Inside a robot joint, a 16 mm cable bundle must be shielded from a motor shaft that turns at 3,030 rpm round it, with a 21 mm bore. The shield turns with the output at 30 rpm: its front end seats at z = 0 in a 20 mm bore, 5.5 long, and its rear end holds the outer ring of a 27 mm ball bearing, 4 wide, from z 52.3. It also carries an encoder ring with a 35 mm bore, whose mounting face lies at z 53.8 with six M1.6 threads on a 38.8 circle inside a 44.6 recess; a fixed circuit board ends at z 50.8 below and another, with a 28 mm hole round the bearing, starts at z 56 above. It carries no drive torque, only bearing drag and rubbing cables, and 1,500 are needed a year.

Little force acts here, so clearance sets the wall. An 18 mm bore leaves 2 mm for the bundle, and a 20.06 mm outside gives a press fit in the 20 mm seat and 0.47 of air to the fast shaft. The wall is then 1.03 mm.

The rear end widens into a cup, bored 26.99 for a light press on the bearing. The cup's outside, 34.98, pilots the encoder ring with 0.02 of play. Behind it a 44 mm flange, 1.2 thick, takes six countersunk screws. The cup starts at z 51.3, 0.5 clear of the board below, and ends at 55.3, 0.7 short of the one above.

I turn it from 6061-T6 bar, with a collet holding the tube while the cup is bored, and drill the flange. Hard anodising protects the bore against the cables. A coat 0.03 thick adds about 0.03 to an outside diameter, more than the encoder ring's play, so I turn the outsides 0.03 under size and mask the bearing's seat.

CAD program (build123d, mm):

```python
"""Output tube. Heights here are 1 mm more than the brief's: the front end lies at z = 1."""

from build123d import *

bore_d = 18
pilot_play = 0.02
bearing_grip = 0.01
tube_grip = 0.06
clear = {1.6: 1.8, 2: 2.2, 2.5: 2.9, 3: 3.4}
tube_d = 20
tube_bottom = 1
tube_bearing, tube_bearing_z = (20, 27, 4), 53.3  # 6704
cup_d, cup_bottom, cup_floor, cup_top = 29.4, 52.3, 53.1, 56.3
cup_bore = tube_bearing[1] - bearing_grip  # M6
tube_flange_d, tube_flange_z, tube_flange_top = 44, 54.8, 56
large_ring_bore = 35
ring_screw_r, ring_screw_angles, small_countersink_d = 19.4, range(0, 360, 60), 3.6  # ISO 2009 M1.6


def spot(angle, along, across=0, z=0):
    """A place so far along a direction and so far across it, with its x axis in that direction."""
    return Rot(0, 0, angle) * Pos(along, across, z)


def around(r, angles, z=0):
    return [spot(a, r, 0, z) for a in angles]


def corners(profile):
    """The (radius, z) corners of a profile that is given as (diameter, z) or (diameter, z, chamfer)."""
    points = [Vector(p[0] / 2, p[1]) for p in profile]
    out = []
    for k, (point, given) in enumerate(zip(points, profile)):
        sides = (points[k - 1], points[(k + 1) % len(points)])
        out += [point + (side - point).normalized() * given[2] for side in sides] if len(given) > 2 else [point]
    return [(p.X, p.Y) for p in out]


def half_section(profile):
    with BuildSketch(Plane.XZ) as section:
        Polygon(*corners(profile), align=None)
    return section.sketch


tube_profile = [
    (bore_d, tube_bottom), (tube_d + tube_grip, tube_bottom, 0.3), (tube_d + tube_grip, cup_bottom),
    (large_ring_bore - pilot_play, cup_bottom, 0.3), (large_ring_bore - pilot_play, tube_flange_z),
    (tube_flange_d, tube_flange_z, 0.2), (tube_flange_d, tube_flange_top, 0.2), (cup_d, tube_flange_top), (cup_d, cup_top),
    (cup_bore, cup_top, 0.3), (cup_bore, tube_bearing_z), (tube_bearing[1] - 2.2, tube_bearing_z),
    (tube_bearing[1] - 2.2, cup_floor), (bore_d, cup_floor, 0.2)]

with BuildPart() as tube:
    revolve(half_section(tube_profile), Axis.Z)
    with Locations(*around(ring_screw_r, ring_screw_angles, tube_flange_top)):
        CounterSinkHole(clear[1.6] / 2, small_countersink_d / 2, tube_flange_top - tube_flange_z, 90)

result = tube.part
```
